We need the free-running wheel that returns a saw blade of 2110 x 20 x 0.9 mm. The wheel centres are 647 mm apart, so both wheels run at 260 mm: 2 x 647 + π x 260 = 2111.

Datum is the middle of the blade's width. The teeth point forward; their tips are 10 mm in front and their gullets 7.6 mm. The blade's back is 10 mm behind and needs a stop, or it walks off.

The wheel turns on two 6204 bearings (20 x 47 x 14 mm), whose outer faces lie 16 mm in front and 18 mm behind. Their inner rings are held 6 mm apart.

The housing leaves 269 mm in diameter, from 10.4 mm in front to 14.5 mm behind; within 80 mm diameter there is room from 25 mm in front to 24 mm behind.

Each blade run pulls 3 kN, so the wheel carries 6 kN, at up to 110 rpm, wet with coolant. Quantity: 2,000 a year.

Grey iron, sand-cast and then turned, gives hub, web and rim in one piece, and its running face can be cut true to the bearing seats.

**Rim.** The running face is 260 mm in diameter and begins 6.5 mm in front of the datum. The gullets end at 7.6 mm, so all the teeth overhang and their set is not pressed into the iron. At the back a flange 3 mm high stops the blade.

**Web.** It is 7 mm thick with six holes of about 58 mm, which save weight. At least 18 mm remains between neighbours. Even if two of these bridges took the whole pull, 6,000 / (2 x 18 x 7) = 24 N/mm².

**Hub.** It is 34 mm long, with a bearing seat 14 mm deep from each end. The seats are 46.988 mm, slightly tight, because the outer rings turn with the wheel and would creep in a loose seat. A 6 mm shoulder between them matches the distance of the inner rings.

CAD program (CadQuery, mm):

```python
"""Idler wheel."""

import cadquery as cq

BEARING = {6204: (20, 47, 14)}
SEAT_GRIP = 0.012  # interference of a bearing's tight seat, N7
STOCK = 3
BLADE_W = 20
WHEEL_R = 130


def turned(profile):
    """Revolves (radius, z) points about z."""
    return cq.Workplane("XZ").polyline(profile).close().revolve(360, (0, 0, 0), (0, 1, 0))


IDLER_HUB = (-16, 18)
WHEEL_HUB_R = 32
WHEEL_FRONT = -6.5
WHEEL_FLANGE = 3
WHEEL_WEB = 7


def band_wheel_casting(hub, core):
    """Hub, pierced web and rim, parted in the middle of the web."""
    r, (front, back), web, middle, rear = WHEEL_R, hub, WHEEL_WEB, WHEEL_WEB / 2, BLADE_W / 2 + WHEEL_FLANGE + STOCK
    outer = r + WHEEL_FLANGE + STOCK
    hub_r, rim_r = WHEEL_HUB_R + 1, r - 11  # where the web meets the hub and the rim
    wheel = turned([
        (core / 2 - 1, middle), (core / 2, front - STOCK), (WHEEL_HUB_R, front - STOCK), (hub_r, 0),
        (rim_r, 0), (r - 10, WHEEL_FRONT - STOCK), (outer - 2, WHEEL_FRONT - STOCK),
        (outer, middle), (outer - 0.5, rear), (r - 10, rear), (rim_r, web),
        (hub_r, web), (WHEEL_HUB_R, back + STOCK), (core / 2, back + STOCK),
    ])
    wheel = (
        wheel.edges("%CIRCLE")
        .filter(lambda e: (round(e.radius()), round(e.Center().z)) in [(rim_r, 0), (rim_r, web), (hub_r, web)])
        .fillet(3)
    )
    wheel = (
        wheel.edges("%CIRCLE")
        .filter(lambda e: (round(e.radius()), round(e.Center().z)) == (hub_r, 0))
        .fillet(4)
    )
    window = turned([(0, 0), (29, 0), (28, middle), (29, web), (0, web)]).val()
    windows = cq.Workplane("XY").polarArray(152 / 2, 0, 360, 6).eachpoint(lambda loc: window.moved(loc))
    return wheel.cut(windows)


IDLER_SEAT, IDLER_SHOULDER = BEARING[6204][1] - SEAT_GRIP, 41

width = BEARING[6204][2]
lead = 0.5
front, rear = IDLER_HUB
r, back, step = WHEEL_R, BLADE_W / 2, WHEEL_HUB_R + 10

# The rim has a flange for the blade's back; the teeth overhang the other side.
machined = turned([
    (IDLER_SHOULDER / 2, front + width), (IDLER_SEAT / 2, front + width),
    (IDLER_SEAT / 2, front + lead), (IDLER_SEAT / 2 + lead, front),
    (step, front), (step, WHEEL_FRONT), (r - 0.5, WHEEL_FRONT), (r, WHEEL_FRONT + 0.5), (r, back),
    (r + WHEEL_FLANGE, back), (r + WHEEL_FLANGE, back + WHEEL_FLANGE), (step, back + WHEEL_FLANGE), (step, rear),
    (IDLER_SEAT / 2 + lead, rear), (IDLER_SEAT / 2, rear - lead),
    (IDLER_SEAT / 2, rear - width), (IDLER_SHOULDER / 2, rear - width),
])

result = band_wheel_casting(IDLER_HUB, IDLER_SHOULDER - 2 * STOCK).intersect(machined)
```
